- Keeps the six gripper segments of a tool clamp evenly spaced, 60° apart, inside a hollow spindle shaft.
- Datum: bottom edge of the segments' groove, 52 mm behind the shaft's face; z rearward.
- Shaft: pocket 28 mm across from z 0 to 3, then a 17 mm bore. The part goes in from the front, through a 30 mm bore, and must stay put.
- Segments: the heels' rear faces slope from z −1.1 at 16 mm across to z −0.25 at 33 mm. Each has a radial slot 3.2 mm wide, open to the rear, its floor at z −3.2. In a tool change each segment rocks, its claw inward, by up to 5° about the front edge of its hook, 34.8 mm across at z −6. For service each segment slides straight inward and lifts out.
- Clamping cone: a 16 mm collar slides through the middle, 9 mm of travel.
- Load: only the segments' side forces. Speed up to 26,000 rpm, greased.
- 300 a year.

Six radial lugs on a ring do this without any moving part. The ring is 3 mm thick and fills the pocket; at 27.9 mm it passes the 30 mm bore in front, and retaining compound holds it. The 17 mm hole clears the sliding collar by 0.5 mm all round.

The lugs are 3 mm wide in the 3.2 mm slots. They stand 2.2 mm forward, so they engage the heels by 1.1 to 1.7 mm and stop 1 mm short of the slot floors. When a segment rocks by 5°, the inner end of its slot floor comes back by 9.3 × sin 5° = 0.8 mm, which still leaves 0.2 mm. Their sides are straight and radial, which lets a segment slide inward along its lug.

I turn the blank from 42CrMo4, mill between the lugs, tumble the edges and blacken it. A 0.5 mm chamfer at the rear finds the pocket.

The model, in build123d:

```python
"""Gripper spacer."""

from build123d import *

SEGMENTS = 6
COLLAR_D = 16
GUIDE_D, GUIDE_T, LUG_W, LUG_H = 28, 3, 3, 2.2  # the gripper's spacer


def turned(outside, inside, mode=Mode.ADD):
    """Revolves two rows of corners, each (diameter, z) or (diameter, z, chamfer), front to rear; a negative chamfer is a radius."""
    corners = outside + inside[::-1]
    with BuildSketch(Plane.XZ) as section:
        Polygon(*[(d / 2, z) for d, z, *_ in corners], align=None)
        for d, z, *size in corners:
            if size:
                blunt = chamfer if size[0] > 0 else fillet
                blunt(section.vertices().sort_by_distance((d / 2, z))[0], abs(size[0]))
    revolve(section.sketch, Axis.Z, mode=mode)


ABOVE, BELOW = (Align.CENTER, Align.CENTER, Align.MIN), (Align.CENTER, Align.CENTER, Align.MAX)

with BuildPart() as spacer:
    Cylinder(GUIDE_D / 2, GUIDE_T, align=ABOVE)
    with PolarLocations(GUIDE_D / 2, SEGMENTS):
        Box(GUIDE_D / 2, LUG_W, LUG_H, align=BELOW)
    turned([(GUIDE_D - 0.1, -LUG_H), (GUIDE_D - 0.1, GUIDE_T, 0.5)], [(COLLAR_D + 1, z) for z in (-LUG_H, GUIDE_T)], Mode.INTERSECT)

result = spacer.part
```
